The left drive wheel of a small floor robot sits on a sprung arm. This cover closes the arm's bay from above and holds its pivot down. Coordinates in mm from the floor under the robot's centre: x to the tail, y to the left, z up.

- Chassis: meets the cover at z 31. Bay x -2 to 87, y 80.5 to 105; wheel bay x -16.8 to 49.8, y 102 to 121. Screw bosses, 6.4 across and 0.8 proud, at (-10, 91), (58, 114), (95, 88).
- Pivot: x 68.8, z 31. Journals 29.1 across inside y 80.7, 8.1 across outside y 104.8.
- Wheel 62 x 14 at x 16, y 112. Gear case 28 high. The arm drops 13° and needs both stops.
- Arm's horn: 8 wide, y 81.5 to 85, through the roof, with a 3.5 wide finger 13 behind it.
- Spring: pulls 11.4 N tailward from x 6, y 83.25, z 56.
- Microswitch: two holes 6.5 apart in y about (67.5, 94), seat z 55.4.
- Ceiling: z 66.5.

One ABS moulding can cap the pivot, house the wheel and carry spring and switch. Its roof is 2 mm thick, at z 50. Over the wheel it rises into an arch of 33.3 mm inner radius, which clears the tyre by about 2 mm.

The upper halves of the pivot's saddles are 29.4 and 8.4 mm, 0.3 mm over the journals. Three ears with shallow recesses drop over the chassis bosses, which line the saddles up before the screws go in.

The horn passes through a slot 4.4 mm wide, whose front end stops the arm at full drop. A short rib under the roof meets the gear case at the top of its travel.

The spring hooks behind a post 4 mm thick and 3.3 mm wide at the roof. With 11.4 N at 6 mm, the root sees 68 / 8.8 = 8 MPa, low enough for a steady load on ABS. Ribs above and below stiffen the roof there. A barb keeps the hook on; a blade of the mould reaches up through the roof to form it, so no slide is needed.

CAD program (build123d, mm):

```python
"""Left wheel cover. Here y runs to the right, so the brief's y values are negative."""

from math import atan2, cos, degrees, hypot, radians, tan
from build123d import *

LEFT, RIGHT = SIDES = (-1, 1)
WALL, THIN = 2.5, 2.0
DRAFT, FINE, SHUT = 1.0, 0.6, 3  # degrees, on walls, on tall ribs and bores, and where the mould's halves shut on each other
THIN_COVE = THIN / 2


def pair(x, y):
    return [(x, -y), (x, y)]


DECK = 69
BIG, SMALL = (2.9, 2.3, 3.3), (2.2, 1.75, 2.5)
BOSS_D = 6.4
SMALL_BOSS_D = 4.8
BELLY = 12
MODULE = 0.6
PINION_TEETH = 11
WHEEL_TEETH = 33
CENTRES = MODULE * (PINION_TEETH + WHEEL_TEETH) / 2
GEAR_L = 8
GEAR_STEP = 3.6
END_PLAY = 0.8
PIN_L = 14


class Gearbox:
    """A spur train in one line along -x from the motor."""

    def __init__(self, clusters, teeth, radius, screws, motor_screws, motor_thread):
        self.teeth, self.radius, self.motor_thread = teeth, radius, motor_thread
        self.clusters = [(-CENTRES * (k + 1), END_PLAY + GEAR_STEP * k) for k in range(clusters)]
        self.output_x = self.clusters[-1][0] - MODULE * (PINION_TEETH + teeth) / 2
        self.output_z = END_PLAY + GEAR_STEP * clusters
        self.depth = self.clusters[-1][1] + GEAR_L + END_PLAY
        self.pins = [(x, max(z - 2, -0.7)) for x, z in self.clusters]
        self.output_pin_z = self.output_z + 5.5 - PIN_L
        self.screws = [(-CENTRES * between, side * (radius - 2.8)) for between, side in screws]
        self.motor_screws = pair(0, motor_screws / 2)
        self.ratio = (WHEEL_TEETH / PINION_TEETH) ** clusters * teeth / PINION_TEETH


WHEEL_BOX = Gearbox(3, WHEEL_TEETH, 14, [(1.5, -1), (1.5, 1), (3.5, -1), (3.5, 1)], 17, 3)  # 81:1
TYRE_D = 62
AXLE_X = 16
AXLE_Z = TYRE_D / 2
CASE_Y = 85
DROP = 13
PIVOT_X = AXLE_X - WHEEL_BOX.output_x
TRUNNION_D = 8
SLEEVE_D = 29
HORN_T = 3.5
FINGER_X = 13
FINGER_D = 3.5
BAY_X0, BAY_X1, BAY_X2, BAY_X3 = -16.8, -2, 49.8, 87  # the wheel bay: arch from X0 to X2, gear case from X1 to X3
BAY_Y0, BAY_Y1, BAY_Y2, BAY_Y3 = 80.5, 102, 105, 121
ROOF, ANCHOR_X, ANCHOR_H, COVER_EAR = 50, 8, 7.5, AXLE_Z
COVER_SCREWS = [(-10, 91), (58, 114), (95, 88)]
SWITCH_X = 67.5
SWITCH_Y = 94
SWITCH_Z = ROOF + 5.4
SWITCH_HOLES = 6.5
SWITCH_BACK = 1.8


def rect(x0, x1, y0, y1, r=0):
    with BuildSketch() as s, Locations(((x0 + x1) / 2, (y0 + y1) / 2)):
        if r:
            RectangleRounded(abs(x1 - x0), abs(y1 - y0), r)
        else:
            Rectangle(abs(x1 - x0), abs(y1 - y0))
    return s.sketch


def rects(length, width, places, r=0):
    with BuildSketch() as s, Locations(*places):
        add(rect(-length / 2, length / 2, -width / 2, width / 2, r))
    return s.sketch


def discs(d, places=((0, 0),)):
    with BuildSketch() as s, Locations(*places):
        Circle(d / 2)
    return s.sketch


def slot(a, b, d):
    with BuildSketch() as s, Locations(((a[0] + b[0]) / 2, (a[1] + b[1]) / 2)):
        SlotCenterToCenter(hypot(b[0] - a[0], b[1] - a[1]), d, rotation=degrees(atan2(b[1] - a[1], b[0] - a[0])))
    return s.sketch


def outline(points, r=0):
    with BuildSketch() as s:
        with BuildLine():
            Polyline(*points, close=True)
        make_face()
        if r:
            fillet(s.vertices(), r)
    return s.sketch


def level(shape, *heights):
    """The shape's edges that lie flat at these heights."""
    return [e for e in shape.edges() if any(all(abs((e @ t).Z - z) < 1e-3 for t in (0, 0.5, 1)) for z in heights)]


def drafted(sketch, z0, z1, angle=DRAFT, on=Plane.XY, root=0, end=0):
    """The sketch extruded from z0, where it has its size, narrowing toward z1. root: the radius of a cove round its foot; end: that of its far edges."""
    solids = []
    for face in sketch.faces():
        solid = Solid.extrude(face.moved(Pos(0, 0, z0)), (0, 0, z1 - z0))
        if angle:
            sides = [f for f in solid.faces() if abs(f.normal_at().Z) < 0.5]
            solid = solid.draft(sides, Plane((0, 0, z0), z_dir=(0, 0, z1 - z0)), angle)
        if end:
            solid = solid.fillet(end, level(solid, z1))
        if root:
            ground = Solid.extrude(Face.make_rect(1000, 1000, Plane.XY.offset(z0)), (0, 0, z0 - z1))
            solid = solid.fuse(ground)
            solid = solid.fillet(root, [e for e in level(solid, z0) if e.length < 999]).cut(ground).solid()
        solids.append(solid.moved(on.location))
    return Compound(solids)


def pad(sketch, z0, z1, angle=DRAFT, on=Plane.XY, **radii):
    add(drafted(sketch, z0, z1, angle, on, **radii))


def pocket(sketch, z0, z1, angle=DRAFT, on=Plane.XY, **radii):
    add(drafted(sketch, z0, z1, angle, on, **radii), mode=Mode.SUBTRACT)


def lean(height, angle=DRAFT):
    return height * tan(radians(angle))


def turned(*profile):
    """A solid of revolution about z, from (radius, z) corners."""
    with BuildPart() as p:
        with BuildSketch(Plane.XZ):
            add(outline(profile))
        revolve(axis=Axis.Z)
    return p.part


def pilots(places, d, mouth, floor, angle=FINE):
    """Cored holes with a lead-in, from the height of their mouth to that of their floor."""
    way = 1 if floor > mouth else -1
    pin = turned((0, mouth), (d / 2 + 0.3, mouth), (d / 2, mouth + 0.3 * way), (d / 2 - abs(floor - mouth) * tan(radians(angle)), floor), (0, floor))
    with Locations(*places):
        add(pin, mode=Mode.SUBTRACT)


def holes(places, d, z0, z1):
    pocket(discs(d, places), z0, z1, 0)


SIDEWAYS = Plane.XZ  # sketch x along, sketch y up, z toward the left


def wheel_drive(side):
    return Plane((PIVOT_X, side * CASE_Y, AXLE_Z), x_dir=(1, 0, 0), z_dir=(0, side, 0)).location


def saddles(side):
    """The seats of a wheel module's trunnions, half in the chassis and half in the cover; inside the bay their ends lean."""
    on, inner, outer = Plane(wheel_drive(side)), BAY_Y0 - CASE_Y, BAY_Y2 - CASE_Y
    seats = drafted(discs(SLEEVE_D + 0.4), inner + 4, inner - 6, 0, on) + drafted(discs(TRUNNION_D + 0.4), outer - 4, outer + 6, 0, on)
    return seats - drafted(rect(BAY_X1, BAY_X3, side * (BAY_Y0 + 1), side * (BAY_Y2 - 1)), BELLY, ROOF, SHUT + 1)


def wheel_hood(side, out):
    """The wheel cover's outside, or with out = 0 the room in it."""
    arch = discs(BAY_X2 - BAY_X0 + 1.7 * out, [((BAY_X0 + BAY_X2) / 2, AXLE_Z)])
    with BuildPart() as p:
        pad(rect(BAY_X0 - 9, BAY_X2 + 9, side * (BAY_Y1 - out), side * (BAY_Y3 + out)), AXLE_Z, DECK)
        add(drafted(arch, -150, 150, 0, SIDEWAYS), mode=Mode.INTERSECT)
        fillet([e for e in p.edges() if (e @ 0.5).Z > AXLE_Z + 1 and e.geom_type != GeomType.LINE], THIN_COVE + out / 2)
        pad(rect(BAY_X1 - out, BAY_X3 + out, side * (BAY_Y0 - out), side * (BAY_Y2 + out), 2), AXLE_Z, ROOF - THIN + out, end=THIN_COVE * (not out))
    return p.part


def anchor_slice(side, profile):
    """A profile along the spring, from the anchor's middle and the roof, between the anchor's tapering sides."""
    along = drafted(outline([(ANCHOR_X + x, ROOF + z) for x, z in profile]), -150, 150, 0, SIDEWAYS)
    return along & drafted(rects(20, 3.6, [(ANCHOR_X, side * (CASE_Y - HORN_T / 2))]), ROOF - THIN - THIN_COVE, DECK, SHUT)


def under_anchor(side):
    """The room from the anchor's barb down through the roof."""
    foot = -THIN - THIN_COVE
    return anchor_slice(side, [(-2, foot), (-2, 0), (-1.9, ANCHOR_H), (-4, ANCHOR_H), (-4 - lean(ANCHOR_H - foot, SHUT), foot)])


def switch_screws(side):
    return [(SWITCH_X, side * SWITCH_Y + way * SWITCH_HOLES / 2) for way in (-1, 1)]


side = LEFT

y = side * (CASE_Y - HORN_T / 2)
screws = [(x, side * v) for x, v in COVER_SCREWS]
swing = 4 / cos(radians(DROP)) + (ROOF - AXLE_Z) * tan(radians(DROP))
with BuildPart() as p:
    add(wheel_hood(side, THIN))
    for (x, v), toward in zip(screws, ((BAY_X1, screws[0][1]), (screws[1][0], side * BAY_Y2), (BAY_X3, screws[2][1]))):
        pad(slot((x, v), toward, 8.6), COVER_EAR, COVER_EAR + 3, 0)
    add(wheel_hood(side, 0), mode=Mode.SUBTRACT)
    pocket(discs(BOSS_D + 0.3, screws), COVER_EAR, COVER_EAR + 0.8, 0)
    holes(screws, BIG[2], COVER_EAR, COVER_EAR + 3)
    add(saddles(side), mode=Mode.SUBTRACT)
    pocket(rect(PIVOT_X - swing - 0.03, PIVOT_X + FINGER_X + FINGER_D / 2 + 0.5, y - 2.2, y + 2.2), ROOF, ROOF - THIN - THIN_COVE, 0)
    pad(rects(10, 1.6, [(AXLE_X, side * (CASE_Y + 1.2))]), ROOF - THIN, AXLE_Z + WHEEL_BOX.radius + 0.02, 0)
    add(anchor_slice(side, [(-2, 0), (2, 0), (1.9, ANCHOR_H + 2), (-4, ANCHOR_H + 2), (-4, ANCHOR_H), (-1.9, ANCHOR_H)]))
    pad(rect(BAY_X1, PIVOT_X, side * (CASE_Y + 2.5), side * (CASE_Y + 4.1)), ROOF, ROOF + 4.5, FINE, root=THIN_COVE)  # ribs over and under the roof, against the spring's pull
    pad(rect(ANCHOR_X - 1.6, ANCHOR_X + 1, side * (BAY_Y0 - 1), side * (CASE_Y + 3)), ROOF, ROOF + 2.8, FINE)
    pad(rect(ANCHOR_X - 1.6, ANCHOR_X + 0.4, side * (BAY_Y0 - 1), side * (BAY_Y1 - 1)) + rect(ANCHOR_X, BAY_X2, y - 0.9, y + 0.9), ROOF - THIN, ROOF - THIN - 2.6, FINE)
    add(under_anchor(side), mode=Mode.SUBTRACT)
    pad(discs(SMALL_BOSS_D, switch_screws(side)), ROOF, SWITCH_Z)
    pad(rects(1.2, SWITCH_HOLES, [(SWITCH_X - SWITCH_BACK - 0.65, side * SWITCH_Y)]), ROOF, SWITCH_Z + 1.5, FINE)  # a fence for the switch's back
    pilots(switch_screws(side), SMALL[1], SWITCH_Z, ROOF - THIN)
    pad(rects(4, 1.6, [(x, side * (BAY_Y0 - 0.5)) for x in (0.5, 78)]), ROOF, DECK - WALL - 0.7, FINE)  # keep the harness off spring and horn

result = p.part
```
